People indoors lock and unlock a door's deadbolt by hand with this part. It turns a flat steel blade through 146.5°.

- Datum: the turning axis; z in mm from the door's inside face.
- Housing face at z 40, with a bore 12.4 wide there and 12.3 at its inner end, z 34.
- A push-on clip for a 12 mm shaft holds it from behind, against that inner end.
- Blade 8 x 2, upright when unlocked. Its tip reaches z 36.3 on a 44.5 mm door and z 45.8 on a 35 mm door; one part must serve both.
- A gear hub ends at z 29.7 and must not be rubbed.
- Abuse torque 3 N m.
- Room: radius 28 on the housing's face, and at most 65 off the door.

Visible, handled daily; 150,000 a year.

Zinc die-casting gives wing, stem and slot in one shot, with a surface fit for plating.

The wing is 36 mm long and 14 mm high, tapering from 7.6 to 4.8 mm thick. Fingers at its ends need about 3000 / 36 = 83 N each for the full 3 N m. It ends at z 54.1. A 24 mm disc at its foot hides the bore and runs 0.1 mm off the housing.

The stem is 11.9 mm across at its end and 12.1 mm at its root, for draft; the clip grips it. It stops at z 30, 0.3 mm short of the gear hub.

The thin door settles the slot's depth: it runs to z 46.3, 0.5 mm past the blade's furthest tip and up into the wing, where 2 mm of metal is left on each side. Its mouth is 2.45 x 8.45 mm, to find the blade, and it narrows to 2.1 x 8.1 mm. The slot lies along the wing, so an upright wing shows an unlocked door.

The part in CadQuery (millimetres):

```python
"""Thumbturn."""

from math import cos, pi, radians, sin, tan
import cadquery as cq

THIN_DOOR = 35
CUP_Z = 0.3
GUARD_T = 1
TAIL_W = 8
TAIL_T = 2
TAIL_L = 80
TAIL_Z = CUP_Z - GUARD_T - 0.1
HOUSING = (76, 212, 40)
STEM_D = 12
STEM_Z = 30
WING = (36, 14)


def boss(d, root, end, draft):
    """A boss, d across at its end and wider toward its root."""
    high = abs(end - root)
    return cq.Solid.makeCone(
        d / 2 + high * tan(radians(draft)), d / 2, high, cq.Vector(0, 0, root), cq.Vector(0, 0, end - root)
    )


def rib(w, h, root, end, draft, r):
    """A drafted rib or pocket, w x h at its root."""
    less = 2 * abs(end - root) * tan(radians(draft))
    first = cq.Sketch().rect(w, h).vertices().fillet(r)
    last = cq.Sketch().rect(w - less, h - less).vertices().fillet(r)
    return (
        cq.Workplane("XY", origin=(0, 0, root))
        .placeSketch(first, last.moved(cq.Location(cq.Vector(0, 0, end - root))))
        .loft(ruled=True)
    )


def oval(z, wide, thick):
    """A level elliptical section; wide lies along y."""
    points = [cq.Vector(-thick * sin(k * pi / 6), wide * cos(k * pi / 6), z) for k in range(12)]
    return cq.Wire.assembleEdges([cq.Edge.makeSpline(points, periodic=True, parameters=list(range(13)))])


base = HOUSING[2] + 0.1
wing = cq.Solid.makeLoft([
    oval(base, WING[0] / 2, 3.8),
    oval(base + WING[1], WING[0] / 2 - 2, 2.4),
])
pocket = rib(
    TAIL_T + 0.45, TAIL_W + 0.45, STEM_Z, TAIL_L - TAIL_Z - THIN_DOOR + 0.5, 0.6, 0.2
)  # deep enough for the thinnest door

result = (
    cq.Workplane("XY", origin=(0, 0, base))
    .circle(24 / 2)
    .extrude(3)
    .faces(">Z")
    .edges()
    .chamfer(1.5)
    .union(cq.Workplane(obj=wing))
    .faces(">Z")
    .edges()
    .fillet(0.3)
    .union(cq.Workplane(obj=boss(STEM_D - 0.1, base, STEM_Z, 0.6)))
    .cut(pocket)
)
```
